A wet, greasy palm pushes on this cover with up to 300 N while closing poultry shears, and at the end of each cut the cover itself lands on the other handle as the closing stop. It goes over a rigid PP core; from the handle's front plane along its axis, the core has a collar ending at 21.3 mm in a face 24.2 × 15 mm, then an oval stem 18 × 11.2 mm to 62 mm, narrowing to 12.6 mm wide at 110 mm and ending at 112 mm, with a 10 × 5 mm window through it at 103 mm. We need 200,000 a year, safe with food and with dishwashers at 70 °C.

I choose a TPE that bonds to PP and shoot it over the core. It grips when wet and cushions the closing stop.

The outside is an oval that starts 0.2 mm proud of the collar on each side, swells to 30 × 18.5 mm near the middle to fill the palm, and narrows towards a rounded butt at 116 mm. Over the flat faces the TPE is 2.0 to 4.0 mm thick and at the sides 3.3 to 6.5 mm: soft to the hand, but backed by the stem.

TPE also fills the window in the core. That plug joins both faces through the stem, so the grip cannot creep off if the bond weakens in hot water. The butt has a small flat where the gate is trimmed, away from the palm's main pressure.

The part in FreeCAD (millimetres):

```python
"""Soft grip."""

import math

import FreeCAD as App
import Part
from FreeCAD import Vector

CORNER_R = 1.7
STEP_R = 1
OVAL = 0.62  # thickness over width
COLLAR = [(0.3, 9.9), (11, 11.2), (21.3, 12.1)]
GRIP, GRIP_L, BUTT_R = [(21.3, 12.3), (64, 14.9), (113.5, 11)], 116, 9
GATE_FLAT = 2.7  # half width of the flat on the butt where the gate is trimmed
FACE_CONE = 0.4  # draft of the end faces
STEM = [(20, 9), (62, 9), (110, 6.3), (112, 3)]  # the core inside the grip
WINDOW_X, WINDOW_L, WINDOW_W = 103, 10, 5  # the grip keys through it
WINDOW_DRAFT = 1


def arc(centre, start, end):
    """The shorter arc about centre from start to end."""
    radius = (start - centre).Length
    middle = centre + (start + end - centre * 2).normalize() * radius
    return Part.Arc(start, middle, end).toShape()


def oval(profile):
    """The profile turned about x and flattened to the handle's oval."""
    body = profile.revolve(Vector(0, 0, 0), Vector(1, 0, 0), 360)
    flatten = App.Matrix()
    flatten.scale(1, 1, OVAL)
    return body.transformGeometry(flatten)


def grip_profile():
    """Half profile of the grip around the core's stem; its end faces are coned for draft."""
    butt = Vector(GRIP_L, GATE_FLAT, 0)
    first, middle, last = [Vector(x, y, 0) for x, y in GRIP]

    # the long side, and the butt arc that starts square to the flat
    side = Part.Circle(first, middle, last)
    side_c, side_r = side.Center, side.Radius
    dx, dy = butt.x - last.x, last.y - butt.y
    butt_r = (dx**2 + dy**2) / (2 * dx)
    butt_c = butt - Vector(butt_r, 0, 0)

    # the rounding touches both arcs from inside
    a, b = side_r - BUTT_R, butt_r - BUTT_R
    span = butt_c - side_c
    dist = span.Length
    along = (a**2 - b**2 + dist**2) / (2 * dist)
    across = math.sqrt(a**2 - along**2)
    span.normalize()
    round_c = side_c + span * along + Vector(span.y, -span.x, 0) * across
    side_end = side_c + (round_c - side_c).normalize() * side_r
    butt_end = butt_c + (round_c - butt_c).normalize() * butt_r

    # rounded corner of the stem
    shoulder, corner, tip = [Vector(x, y, 0) for x, y in STEM[1:]]
    u = (shoulder - corner).normalize()
    v = (tip - corner).normalize()
    half = u.getAngle(v) / 2
    stem_c = corner + (u + v).normalize() * (CORNER_R / math.sin(half))
    stem_start = corner + u * (CORNER_R / math.tan(half))
    stem_end = corner + v * (CORNER_R / math.tan(half))

    collar_x, collar_r = COLLAR[-1]
    stem_r = STEM[0][1]
    mouth = Vector(collar_x + FACE_CONE * (1 - stem_r / collar_r), stem_r, 0)

    front = Part.makePolygon([stem_start, shoulder, mouth, Vector(collar_x, collar_r, 0), first])
    back = Part.makePolygon(
        [butt, Vector(GRIP_L, 0, 0), Vector(STEM[-1][0] + FACE_CONE / 4, 0, 0), tip, stem_end]
    )
    outline = Part.Wire(
        [
            *front.Edges,
            Part.Arc(first, middle, side_end).toShape(),
            arc(round_c, side_end, butt_end),
            arc(butt_c, butt_end, butt),
            *back.Edges,
            arc(stem_c, stem_end, stem_start),
        ]
    )
    return Part.Face(outline)


def window_section(z):
    """Rounded outline of the window at height z, wider away from the middle."""
    radius = STEP_R + abs(z) * math.tan(math.radians(WINDOW_DRAFT))
    x, y = WINDOW_L / 2 - STEP_R, WINDOW_W / 2 - STEP_R
    corners = [
        Part.makeCircle(
            radius, Vector(WINDOW_X + cx, cy, z), Vector(0, 0, 1), 90 * i, 90 * (i + 1)
        )
        for i, (cx, cy) in enumerate([(x, y), (-x, y), (-x, -y), (x, -y)])
    ]
    edges = []
    for this, following in zip(corners, corners[1:] + corners[:1]):
        edges += [this, Part.makeLine(this.Vertexes[-1].Point, following.Vertexes[0].Point)]
    return Part.Wire(edges)


def window():
    height = STEM[0][1] * OVAL
    return Part.makeLoft([window_section(z) for z in (-height, 0, height)], True, True)


grip = oval(grip_profile()).fuse(window())

result = grip
Part.show(result)
```
